- A robot's forearm holds two shafts, one inside the other. This gear drives the outer one.
- Levels count forward from the gear's rear face.
- Outer shaft: 25 mm across, begins at 10.5. It carries a key 8 wide and 12 long, centred at 18, standing 1.9 proud.
- Inner shaft: 12 mm across, passes through and turns at its own speed. It needs a ball bearing, 12 × 32 × 10, at 0 to 10.
- Driving pinion: 32 teeth, module 2, 14 wide, 84 mm off the axis, at 0 to 14.
- The next gear begins at 28.
- Torque: 13.5 N m steady, 37 peak, reversing. The gear must not creep along its shaft.
- Grease-lubricated; 500 a year.

The centre distance gives 52 teeth, 108 mm across the tips and 14 wide like the pinion's.

The inner shaft wants support where the outer shaft has not yet begun. So the rear of the bore is opened to 32 mm, 10 deep and 0.02 tight, and the bearing sits inside the gear itself.

Ahead of the teeth a hub 46 mm across runs on to 26, 2 mm short of the next gear. Its 25 bore has a keyway. At peak the key carries 37 / 0.0125 = 3 kN, or 130 MPa on its side. Two M6 set screws, one on the key and one on the shaft a quarter turn on, stop the gear from creeping.

It is 16MnCr5, turned, tapped, broached and hobbed. Only the teeth are case-hardened; the hub stays soft. The seats are ground last.

The model, in build123d:

```python
"""Bend wheel."""

import math
from functools import cache
from typing import NamedTuple
from build123d import *

LEAD_IN = 0.5
N7 = 0.02  # how much a tight bearing seat is under size
PITCH = {3: 0.5, 4: 0.7, 5: 0.8, 6: 1, 8: 1.25, 10: 1.5, 12: 1.75, 16: 2, 20: 2.5}


class Pair(NamedTuple):
    module: float; pinion: int; wheel: int

    @property
    def centres(self):
        return self.module * (self.pinion + self.wheel) / 2


class Key(NamedTuple):
    """A parallel key, DIN 6885, tight in its seat. One set screw bears on it and one on the shaft, a quarter turn on."""
    shaft: float; key: float; height: float; depth: float; length: float; screw: int; screw_length: int

    @property
    def key_top(self):
        return self.shaft / 2 - self.depth + self.height


SHAFT_GEARS = Pair(2, 32, 52)
BACKLASH, FACE_WIDTH, HUB_LENGTH = 0.05, 14, 12  # each gear's teeth are 0.05 thinner, which leaves 0.1 of play in the mesh
LARGE_KEY = Key(25, 8, 5, 3.1, 12, 6, 8)
BEND_MITRE = dict(module=2.5, teeth=26, face=12, bore=25, hub=46, back=60, collar=31)
WHEEL_KEY = (18, 20)
MIDDLE_SHAFT = (25.4, 25, 16)
BEARING_6201 = (32, 10)
ADD = Mode.ADD
CUT = Mode.SUBTRACT
FEATURES = []


def note(kind, **sizes):
    FEATURES.append(dict(kind=kind, **sizes))


def point(axis, level, at=(0, 0)):
    """The point at that level along an axis; at gives the other two coordinates, in the order x, y, z."""
    spot = list(at)
    spot.insert("xyz".index(axis[-1]), level)
    return Vector(*spot)


def plane(way, level=0, at=(0, 0)):
    """The plane that looks along way, such as "-y"."""
    return Plane(point(way, level, at), x_dir=point(way, 0, (1, 0)), z_dir=point(way, -1 if way[0] == "-" else 1))


def polar(radius, angle, about=(0, 0)):
    return about[0] + radius * math.cos(math.radians(angle)), about[1] + radius * math.sin(math.radians(angle))


def both(size):
    return -size, size


def rect(us, vs, radius=0):
    return [(us[0], vs[0], radius), (us[1], vs[0], radius), (us[1], vs[1], radius), (us[0], vs[1], radius)]


def line(axis, level, corners, closed=True):
    """A wire through corners, each rounded with its radius."""
    spots, ends, edges = [point(axis, level, c[:2]) for c in corners], [], []
    for k, (corner, spot) in enumerate(zip(corners, spots)):
        if len(corner) < 3 or not corner[2]:
            ends.append((spot, None, spot))
            continue
        back, ahead = (spots[k - 1] - spot).normalized(), (spots[(k + 1) % len(spots)] - spot).normalized()
        half = math.acos(back.dot(ahead)) / 2
        leg, crown = corner[2] / math.tan(half), corner[2] / math.sin(half) - corner[2]
        ends.append((spot + back * leg, spot + (back + ahead).normalized() * crown, spot + ahead * leg))
    for k, (start, middle, end) in enumerate(ends):
        if middle is not None:
            edges.append(Edge.make_three_point_arc(start, middle, end))
        onward = ends[(k + 1) % len(ends)][0]
        if (closed or k + 1 < len(ends)) and (onward - end).length > 1e-6:
            edges.append(Edge.make_line(end, onward))
    return Wire(edges)


def sketch(axis, level, corners):
    return Face(line(axis, level, corners))


def slab(axis, corners, span, mode=ADD):
    """Extrudes an outline along an axis, between two levels."""
    extrude(sketch(axis, span[0], corners), span[1] - span[0], dir=point(axis, 1), mode=mode)


def block(xs, ys, zs, mode=ADD):
    slab("z", rect(xs, ys), zs, mode)


def round_body(where, profile):
    return where.location * Solid.revolve(sketch("y", 0, [(c[0] / 2, *c[1:]) for c in profile]), 360, Axis.Z)


def spun(axis, profile, at=(0, 0), mode=ADD):
    """Revolves a profile about an axis."""
    add(round_body(plane(axis, 0, at), profile), mode=mode)


def stepped(start, steps, edge):
    """The profile of steps (diameter, end) or cones (diameter, last diameter, end), with each sharp edge chamfered; a bore takes a negative edge."""
    profile = []
    for k, (*d, end) in enumerate(steps):
        first = len(d) == 1 and d[0] and (k == 0 or (d[0] - steps[k - 1][-2]) * edge > 2 * edge * edge)
        last = len(d) == 1 and d[0] and (k == len(steps) - 1 or (d[0] - steps[k + 1][0]) * edge > 2 * edge * edge)
        profile += [(d[0] - 2 * edge, start), (d[0], start + abs(edge))] if first else [(d[0], start)]
        profile += [(d[0], end - abs(edge)), (d[0] - 2 * edge, end)] if last else [(d[-1], end)]
        start = end
    return list(dict.fromkeys(profile))


def turned(start, outside, inside=0, edge=LEAD_IN):
    """A turned body along z. inside is a plain bore's diameter, or steps like those of outside."""
    outer, inner = stepped(start, outside, edge), stepped(start, inside if isinstance(inside, list) else [(inside, outside[-1][-1])], -edge)
    spun("z", outer + inner[::-1])
    note("turned", outer=outer, inner=inner)


def threads(planes, d, depth, through=False, pitch=0):
    """Tapped holes; a blind one is drilled two pitches deeper."""
    pitch = pitch or PITCH[d]
    core, bottom = round(d - pitch + 0.01, 1), depth + 2 * pitch
    below = [(0, -depth)] if through else [(0, -bottom - 0.3 * core), (core, -bottom), (core, -depth)]
    add([round_body(p, below + [(d, -depth), (d, 1), (0, 1)]) for p in planes], mode=CUT)
    note("threads", planes=planes, d=d, depth=depth, through=through, pitch=pitch, core=core)


def radial(axis, d, level, angles, about=(0, 0)):
    """Planes that look outward from a cylinder."""
    return [Plane(point(axis, level, polar(d / 2, a, about)), x_dir=point(axis, 1), z_dir=point(axis, 0, polar(1, a))) for a in angles]


def flank(module, teeth, backlash, count):
    """Points (radius, angle from the tooth's middle) of a 20 degree involute flank, from root to tip."""
    pitch, involute = module * teeth / 2, lambda angle: math.tan(angle) - angle
    base, root = pitch * math.cos(math.radians(20)), pitch - 1.25 * module
    half = (math.pi * module / 2 - backlash) / (2 * pitch) + involute(math.radians(20))
    radii = [root + 2.3 * module * k / (count - 1) for k in range(count)]
    return [(r, math.degrees(half - involute(math.acos(min(base / r, 1))))) for r in radii]


def hobbed(module, teeth, span):
    """Cuts spur teeth in a turned blank; one tooth stands on +x."""
    side = flank(module, teeth, BACKLASH, 6)
    flanks = [[point("z", span[0], polar(r, 360 * k / teeth + sign * a)) for r, a in side[::-sign]] for k in range(teeth) for sign in (-1, 1)]
    outline = Wire([edge for one, other in zip(flanks, flanks[1:] + flanks[:1]) for edge in (Edge.make_spline(one), Edge.make_line(one[-1], other[0]))])
    add(Solid.extrude(Face(Wire.make_circle(side[-1][0] + module, plane("z", span[0])), [outline]), (0, 0, span[1] - span[0])), clean=False, mode=CUT)
    note("hobbed", module=module, teeth=teeth, span=span)


def keyway(shaft, span):
    """DIN 6885 keyway in a hub, for a motor or a key."""
    block((0, shaft.key_top + 0.3), both(shaft.key / 2), span, CUT)
    note("keyway", width=shaft.key, top=shaft.key_top + 0.3, span=span)


def keyed_hub(key, hub, span, level):
    threads(radial("z", hub, level, (0, 90)), key.screw, (hub - key.shaft) / 2 + 1, through=True)
    keyway(key, span)


def tip_d(pair, teeth):
    return pair.module * (teeth + 2)


@cache
def make_bend_wheel():
    with BuildPart() as wheel:
        turned(0, [(tip_d(SHAFT_GEARS, SHAFT_GEARS.wheel), FACE_WIDTH), (BEND_MITRE["hub"], FACE_WIDTH + HUB_LENGTH)], [(BEARING_6201[0] - N7, BEARING_6201[1]), (MIDDLE_SHAFT[1], FACE_WIDTH + HUB_LENGTH)])
        hobbed(SHAFT_GEARS.module, SHAFT_GEARS.wheel, (0, FACE_WIDTH))
        keyed_hub(LARGE_KEY, BEND_MITRE["hub"], (0, FACE_WIDTH + HUB_LENGTH), WHEEL_KEY[1])
    return wheel.part


result = make_bend_wheel()
```
